At two corners of a transfer switch, this part ties the plastic front cover to a 2.5 mm steel frame flange. Take the axis of the flange's 4.5 mm hole and the flange's inner face as datum: the cover's boss bears 5.5 mm in front of that axis, and the cover's M4 screw runs rearward 6.5 mm below the inner face, reaching 4.4 mm past the boss. A frame cheek stands 6 mm to one side of the hole's axis, and runs into the flange in a bend of 2 mm inside radius; an insulating plate stands 9 mm to the other side; the part must stay put while either screw is tightened. It works indoors in a cabinet, and 20,000 are needed a year.

Two screws at right angles need thread in both directions, which thin sheet cannot give. A steel block, 11.6 x 11 x 12 mm with two bevelled edges, does it. It is sawn from 12 mm bright square bar, drilled both ways, then tapped M4 and zinc plated. Before sawing, a cutter runs along each side of the bar, takes off 0.2 mm and bevels the edge. No bending is needed.

The width of 11.6 leaves 3.8 mm of steel on each side of the holes, or 1.5 mm at the top, between the bevels. It stands 0.2 mm clear of the cheek and 3.2 mm clear of the plate. The flange's bend begins 4 mm from the hole's axis, so bevels of 2.3 mm end the flat top at 3.5 mm. Both sides are alike, so the block fits at either corner. The flange hole lies in the middle of the 11 mm length. An M4 x 6 screw through the flange reaches 3.5 mm into the block, five turns of thread. The cover screw's hole begins 4.5 mm below the flange, so the two screws miss each other by 1 mm although their holes cross. Below that hole 3.5 mm of steel remain. The flat top, 7 x 11, bears on the flange and keeps the block from tipping when the cover screw is tightened. The cheek stops the block from turning with its own screw. A block 8 mm wide needs no bevels, but while it hangs loose, 2 mm below the flange, it can turn by up to 26° before a corner meets the cheek. Drawn up askew, that corner catches on the bend, the top does not lie flat, and the cover screw misses or crosses its thread. At 11.6 mm the block turns by 2° at most, or by 5° with the 0.25 mm that its screw can shift in the flange's hole, and the bevels clear the bend even then. Press it against the cheek with a finger until its own screw is tight, and it stands square.

CAD program (OpenSCAD, mm):

```openscad
// Corner block. Takes a cover screw from the front and its own from the flange.
// The flange hole's axis stands at x = 0, y = -100, and the flange's inner face
// at z = 84; y grows rearward. The 109 in the screws' places is not used here.

$fn = 96;

WALL = 2;
SHEET = 2.5;
FLANGE_RIGHT_W = 86.5;
RIGHT_SCREWS = [for (w = [77.5, 0, -77.5]) [109, w]];
SCREW_SEAT = -107.5;
CORNER_SCREW = [109, -100];

BLOCK = [11.6, 11, 12];  // 0.2 clear of the cheek, which keeps it from turning
BEVEL = 2.3;  // clears the flange's bend, of 2 inside radius
BLOCK_FRONT = SCREW_SEAT + WALL;
BLOCK_TOP = FLANGE_RIGHT_W - SHEET;

wide = BLOCK[0];
long = BLOCK[1];
high = BLOCK[2];
hole_d = 4;
eps = 0.01;

difference() {
    translate([-wide / 2, BLOCK_FRONT, BLOCK_TOP - high])
        cube(BLOCK);

    // bevels along both upper edges, so that it fits at either corner
    for (side = [-1, 1])
        translate([side * wide / 2, BLOCK_FRONT + long / 2, BLOCK_TOP])
            rotate([0, 45, 0])
                cube([BEVEL * sqrt(2), long + 2 * eps, BEVEL * sqrt(2)], center = true);

    // cover screw, from the front
    translate([0, BLOCK_FRONT + long + eps, RIGHT_SCREWS[0][1]])
        rotate([90, 0, 0])
            cylinder(d = hole_d, h = long + 2 * eps);

    // the block's own screw, from the flange
    translate([0, CORNER_SCREW[1], BLOCK_TOP - high - eps])
        cylinder(d = hole_d, h = high + 2 * eps);
}
```
